Inside the left wall of a machine tool's enclosure, cables run from the rear corner towards the front. Please design what carries them; 25 a year.

The datum is a point on the wall's flat inner face, at the level where the carrier's underside should lie. From it the clear wall runs 572 mm forwards and 582 mm rearwards, to folded edges. Near the rear, another cable carrier ends 72 mm out from the wall; stay clear of it.

The load is two motor cables, 17 mm across as a bundle, and four 5 mm control leads, together under 2 kg. They must be tied down 30 mm from the wall at two places: 85 mm forwards and 345 mm rearwards of the datum. Cables are laid in from the room side after the wall is up. Oil mist is always present. The wall is 2.5 mm painted steel, and nothing may pierce it.

An open channel lets the fitter lay cables in sideways instead of threading them. I fold it from 2.5 mm DC01, matching the wall, so it can be welded on and coated with it. No screw pierces the wall.

- The back is 55 mm high, to lie flat for welding.
- The floor reaches 60 mm out, which leaves 12 mm to the neighbouring carrier.
- The front lip is half the back's height, 27.5 mm: it retains the cables but leaves the top open to a hand.

The channel is 1,080 mm long and stops over 30 mm short of the wall's folded edges. At each tying place two 10 × 6 mm slots, 22 mm apart, take a tie round the bundle. They are cut by laser with the blank, so the two bends finish the part.

CAD program (CadQuery, mm):

```python
"""Side trough."""

import cadquery as cq

REAR_Y = 1610
SEAM_Y = 450
SHEET = 2.5
CABLE_RAIL_H, CABLE_RAIL_DEEP = 55, 60
LANE = 22
TIE_SLOT = (10, 6)
SIDE_TIE_Y = (1370, 940)

SIDE_TROUGH_Y = (SEAM_Y + REAR_Y) / 2 - 5

length = REAR_Y - SEAM_Y - 80

# Folded sheet: each corner is a bend
trough = (
    cq.Workplane("YZ")
    .polyline([
        (0, CABLE_RAIL_H),
        (0, 0),
        (-CABLE_RAIL_DEEP, 0),
        (-CABLE_RAIL_DEEP, CABLE_RAIL_H / 2),
        (SHEET - CABLE_RAIL_DEEP, CABLE_RAIL_H / 2),
        (SHEET - CABLE_RAIL_DEEP, SHEET),
        (-SHEET, SHEET),
        (-SHEET, CABLE_RAIL_H),
    ])
    .close()
    .extrude(length / 2, both=True)
)
trough = trough.edges("|X").filter(lambda e: abs(e.Center().z - SHEET) < 0.01).fillet(SHEET)
trough = trough.edges("|X").filter(lambda e: abs(e.Center().z) < 0.01).fillet(2 * SHEET)

# Slots for a cable tie on both sides of each place
tie_slots = (
    cq.Workplane("XY")
    .pushPoints([
        (y - SIDE_TROUGH_Y, -CABLE_RAIL_DEEP / 2 + side)
        for y in SIDE_TIE_Y
        for side in (-LANE / 2, LANE / 2)
    ])
    .rect(*TIE_SLOT)
    .extrude(SHEET)
    .edges("|Z")
    .fillet(2)
)

result = trough.cut(tie_slots)
```
